- Job: passes a holding brake's torque from its friction disc to a robot joint's motor shaft. The disc must slide freely along it.
- Datum: front face, against the rotor hub.
- Shaft: 40 mm, with a 4 mm key standing 1.5 mm out of it. A snap ring holds the part 7 mm behind the datum.
- Disc: stainless, 0.91 mm thick, with a 50 mm square hole of 5 mm corner radius. It lies about 4.5 to 5.4 mm behind the datum.
- The disc goes on from behind, unseen, and may hang 0.5 mm off centre.
- Brake rings around: 72 mm bore.
- Torque: 6.2 N m, static holding.
- Dry; no grease may be used near the linings.
- Quantity: 1,000 a year.

A thin steel disc sliding dry would wear plain aluminium, so the hub is 7075, hard anodised where the disc slides. It is turned from tube, the square is milled, and the keyway broached.

The square measures 49.75 mm across flats, which gives the disc 0.25 mm of play to float. It is 3.5 mm long and covers the disc's place. A 1 mm bevel on each flat's rear edge finds a disc that hangs 0.5 mm off centre.

The 60 mm outside rounds off the square's corners, and these clear the hole's 5 mm radii. The keyway points at a corner, where 30 − 21.8 = 8.2 mm of metal lies over it; under a flat there would be only 3 mm. The length of 7 mm fills the space between rotor hub and snap ring.

CAD program (build123d, mm):

```python
"""Brake hub."""

import math
from typing import NamedTuple
from build123d import *

class Ring(NamedTuple):
    """Catalogue sizes of a bearing, seal or magnet."""

    bore: float
    d: float
    width: float


class Corner(NamedTuple):
    d: float
    y: float
    chamfer: float = 0
    radius: float = 0


class Turned:
    """Half section of a round piece: its outside and its bore, each from front to rear. The front face is the piece's z = 0."""

    def __init__(self, outside, bore):
        self.outside, self.bore = [Corner(*c) for c in outside], [Corner(*c) for c in bore]
        self.front = self.outside[0].y
        self.length = self.outside[-1].y - self.front

    def z(self, station):
        return station - self.front

    def sketch(self):
        corners = self.outside + self.bore[::-1]
        with BuildSketch(Plane.XZ) as half:
            Polygon(*[(c.d / 2, self.z(c.y)) for c in corners], align=None)
            for c in corners:
                vertex = half.vertices().sort_by_distance((c.d / 2, self.z(c.y), 0))[0]
                if c.chamfer:
                    chamfer(vertex, c.chamfer)
                elif c.radius:
                    fillet(vertex, c.radius)
        return half.sketch


EDGE, LEAD, BEVEL = 0.3, 0.5, 1  # chamfers: broken edge, lead-in, rim
REAR_BEARING = Ring(40, 52, 7)  # 6808
SHAFT_D = REAR_BEARING.bore
KEY = 4
KEY_WAY = 1.8
Y_BRAKE_HUB, BRAKE_HUB_L, BRAKE_HUB_D, SQUARE = 76, 7, 60, 50
SQUARE_L = 3.5
SQUARE_PLAY = 0.25


def land(d, start, end, first=0, last=0):
    """A cylinder between two stations, with the chamfer at each end."""
    return [(d, start, first), (d, end, last)]


Y_SHAFT_RING = Y_BRAKE_HUB + BRAKE_HUB_L
BRAKE_HUB = Turned(land(BRAKE_HUB_D, Y_BRAKE_HUB, Y_SHAFT_RING, LEAD, LEAD), land(SHAFT_D, Y_BRAKE_HUB, Y_SHAFT_RING, EDGE, EDGE))


def keyway(width=KEY, to=SHAFT_D / 2 + KEY_WAY):
    with BuildSketch() as way:
        Rectangle(to, width, align=(Align.MIN, Align.CENTER))
    return way.sketch


with BuildPart() as hub:
    revolve(BRAKE_HUB.sketch(), Axis.Z)
    with BuildSketch(Plane.XY.offset(BRAKE_HUB_L)):
        Circle(BRAKE_HUB_D)
        Rectangle(SQUARE - SQUARE_PLAY, SQUARE - SQUARE_PLAY, rotation=45, mode=Mode.SUBTRACT)
    extrude(amount=-SQUARE_L, mode=Mode.SUBTRACT)
    with Locations((0, 0, BRAKE_HUB_L)), PolarLocations((SQUARE - SQUARE_PLAY) / 2, 4, 45):  # the bevel that finds the disc
        Box(BEVEL * math.sqrt(2), BRAKE_HUB_D, BEVEL * math.sqrt(2), rotation=(0, 45, 0), mode=Mode.SUBTRACT)
    extrude(keyway(), BRAKE_HUB_L, mode=Mode.SUBTRACT)

result = hub.part
```
